Two drives in a robot's chest bow and lean it over the pelvis, each through a crank and a ball-ended push rod; design the crank, of which 600 a year are needed. The drive's output face, the datum, is 50 mm across and has six M5 threads on a 37 mm circle, a 20 mm pilot 1.5 mm high and two 5 mm dowels standing 3 mm out on the same circle. The rod's ball sits 59 mm from the drive's axis and 9 mm behind the datum, beside the drive, on a stud with a 6 mm long M6 thread that starts at the datum; the drive peaks at 120 N m.

At peak the rod pulls 120 / 0.059 = 2.0 kN, and because the ball hangs behind the crank the pull also twists it.

A flat lever 6 mm thick matches the stud's thread. That short thread has to hold a stud that rocks under load, so the material is 42CrMo4 rather than aluminium. The thread is M10, because the brief's M6 stud is too thin: 2.0 kN at 9 mm bends it with 18 N m, which is 1,440 MPa on the thread's 5.06 mm stress diameter, and even class 12.9 steel breaks at 1,220 MPa. M10 brings this down to 290 MPa. The rod's designer is asked for a stud to match, with an M10 thread 6 mm long and a hexagon 13 mm across flats that tightens against the crank. The stud's neck, between hexagon and ball, must be 8 mm thick, which the same bending loads to 360 MPa: a 10 mm neck on the 12 mm ball would strike the rod's eye at a tilt of 9°, and the rod needs 19°. The lever is milled from both sides, since the pilot recess and dowel holes are in one face and the countersinks in the other.

Its outline runs straight from a 26 mm radius round the output to 11 mm round the stud. The pull acts 12 mm from the plate's middle, a twist of 24 N m. Just inside the stud's thread the lever is 25 mm wide, which gives 24,400 / (0.283 x 25 x 6²) = 96 MPa. Bending in its own plane is lower still. The dowels carry the torque, 120 / (2 x 0.0185) = 3.2 kN each, and six flush screws clamp the joint.

CAD program (CadQuery, mm):

```python
"""Waist crank."""

import math
import cadquery as cq

CLEARANCE = {2: 2.4, 2.5: 2.9, 3: 3.4, 4: 4.5, 5: 5.5, 6: 6.6}  # ISO 273, medium
SUNK_HEAD = {2: 3.8, 2.5: 4.7, 3: 5.5, 4: 8.4, 5: 9.3, 6: 11.3}  # ISO 14581
PLANETS = 3

# The medium drive
ROLLER_BORE = 50  # crossed roller bearing
TUBE = 7.5  # cable tube: outside
OUTPUT = (5, 6, 37)  # screws into the output flange: size, count, circle
PILOT = 20
DOWEL = (5, 8)  # ISO 8734, one diameter deep in the output flange: diameter, length

PILOT_HEIGHT = 1.5
STUD_THREAD = 10  # of the rod's ball stud; M6 would break
CRANK = 6
WAIST_LEVER = 59
TIP = 11


def polar(radius, degrees):
    return radius * math.cos(math.radians(degrees)), radius * math.sin(math.radians(degrees))


def bolt_circle(count, circle, start=0.0):
    return [polar(circle / 2, start + k * 360 / count) for k in range(count)]


def lever(hub, tip, length):
    """Two circles on the u axis, and the tangents between them."""
    angle = math.degrees(math.acos((hub - tip) / length))
    (a, b), (c, d) = polar(hub, angle), polar(tip, angle)
    return (
        cq.Workplane("XY")
        .moveTo(a, b)
        .threePointArc((-hub, 0), (a, -b))
        .lineTo(length + c, -d)
        .threePointArc((length + tip, 0), (length + c, d))
        .close()
    )


size, count, circle = OUTPUT
mouth = SUNK_HEAD[size] + 0.4  # the screw's head ends 0.2 under the face

# A lever on a drive's output
body = lever(ROLLER_BORE / 2 + 1, TIP, WAIST_LEVER).extrude(CRANK)

# Pilot and dowel holes for the drive's output
body = (
    body.faces("<Z").workplane(origin=(0, 0, 0))
    .pushPoints([(0, 0)])
    .circle(PILOT / 2)
    .cutBlind(-(PILOT_HEIGHT + 0.5))
    .pushPoints(bolt_circle(PLANETS, circle)[1:])
    .circle((DOWEL[0] + 0.05) / 2)
    .cutBlind(-(DOWEL[1] - DOWEL[0] + 0.3))
)

# Cable hole, countersunk bolt circle, and the hole tapped for a rod end's stud
result = (
    body.faces(">Z").workplane(origin=(0, 0, CRANK))
    .pushPoints([(0, 0)])
    .hole(TUBE + 1.5)
    .pushPoints(bolt_circle(count, circle, 30))
    .cskHole(CLEARANCE[size], mouth, 90)
    .pushPoints([(WAIST_LEVER, 0)])
    .hole(STUD_THREAD)
)
```
